This piece closes a drone's underside and carries what hangs there. Positions are x, y in mm from its centre. The hull's opening is 124 × 220 with 28 mm corners, sealed by foam squeezed to 4 mm that pushes with 15 kPa. M4 pillars stand above at (±50, ±66). Below hang a 3 kg sensor on M4 dampers at (±36, ±50), two M4 safety pins at (0, ±50), and leg clamps, each with two M4 screws at x ±47, y ±78.5 and ±101.5, turned in from below. Braces above take upward landing forces; a one-skid landing pulls the far clamps down, 650 N each. An electronics deck stands above on M3 posts at (±30, ±87). A 12 mm socket sits at (0, 72), a 12 mm vent at (0, -72), and cable seals for 12 mm holes at (53, 28) and (-53, -28). Rainwater must drain. 60 a year.

All the neighbours meet this part in one plane, so it is a flat plate: 3 mm 6061-T6, laser-cut, deburred and anodised.

It measures 140 × 236 mm with 36 mm corners, 8 mm beyond the opening on every side, which is the width of the foam's track. That ring is 5,320 mm², so the foam pushes with 5,320 × 0.015 = 80 N, shared by the four pillar screws.

Upward landing forces pass straight into the braces, and each damper hangs only 21 mm from a pillar, so 2 mm would suit both. A far clamp's pull acts 24 mm beyond its pillar: 650 × 24 over a strip 60 mm wide gives 390 MPa in 2 mm, against a yield of 276, and so a lasting bend in that landing. The plate is therefore 3 mm thick, which brings the stress down to 173 MPa. A drop test must still show it.

The third millimetre lies underneath, so foam and pillars stay where they are. The cable seals need a 3 mm groove. The clamps' M4 × 20 screws would end 1 mm short of the tops of their nuts, and M4 × 25 would strike the braces, so the clamps' designer is asked to sink the screw heads 1 mm. The other screws are long enough.

Clamp screws and deck posts are fitted from one side, so nuts and posts are clinched; their holes, 5.4 and 4.2 mm, are drilled and reamed. The other screw holes are 4.5 mm. Two 2.5 mm weep holes at y ±104 let water out near both ends.

CAD program (FreeCAD, mm):

```python
"""Belly plate."""

import FreeCAD as App
import Part
from FreeCAD import Vector

PLATE = 3  # thickness; a one-skid landing would bend 2 for good
CLEAR_M4 = 4.5
CLINCH_M3_D, CLINCH_M4_D = 4.2, 5.4
BELLY_PLATE = (140, 236, 36)
PANEL_D = 12
SMALL_GROMMET = (9, 12, 16)
PILLAR_AT = (50, 66)
LEG_Y = 90
CLAMP_X = 47
CLAMP_SCREW_Y = 11.5
DAMPER_AT = (36, 50)
CATCH_Y = 50
DECK_HOLE_AT = (30, 87)
BELLY_GROMMETS, PAYLOAD_SOCKET_AT, VENT_AT, WEEP_Y, WEEP_D = ((53, 28), (-53, -28)), (0, 72), (0, -72), 104, 2.5


def four(x, y, y0=0):
    return [(x, y0 + y), (-x, y0 + y), (-x, y0 - y), (x, y0 - y)]


CATCH_PLACES = [(0, CATCH_Y), (0, -CATCH_Y)]
CLAMP_PLACES = four(CLAMP_X, LEG_Y)
CLAMP_SCREWS = [(x, y + s * CLAMP_SCREW_Y) for x, y in CLAMP_PLACES for s in (1, -1)]

length, width, radius = BELLY_PLATE
plate = Part.makeBox(length, width, PLATE, Vector(-length / 2, -width / 2, 0))
corners = [e for e in plate.Edges if abs(e.CenterOfMass.z - PLATE / 2) < 0.01]
plate = plate.makeFillet(radius, corners)

holes = []
for places, d in ((four(*PILLAR_AT) + four(*DAMPER_AT) + CATCH_PLACES, CLEAR_M4), (CLAMP_SCREWS, CLINCH_M4_D), (four(*DECK_HOLE_AT), CLINCH_M3_D),
                  (BELLY_GROMMETS, SMALL_GROMMET[1]), ([PAYLOAD_SOCKET_AT, VENT_AT], PANEL_D + 0.2), ([(0, WEEP_Y), (0, -WEEP_Y)], WEEP_D)):
    for x, y in places:
        holes.append(Part.makeCylinder(d / 2, PLATE + 2, Vector(x, y, -1)))

result = plate.cut(holes)
Part.show(result)
```
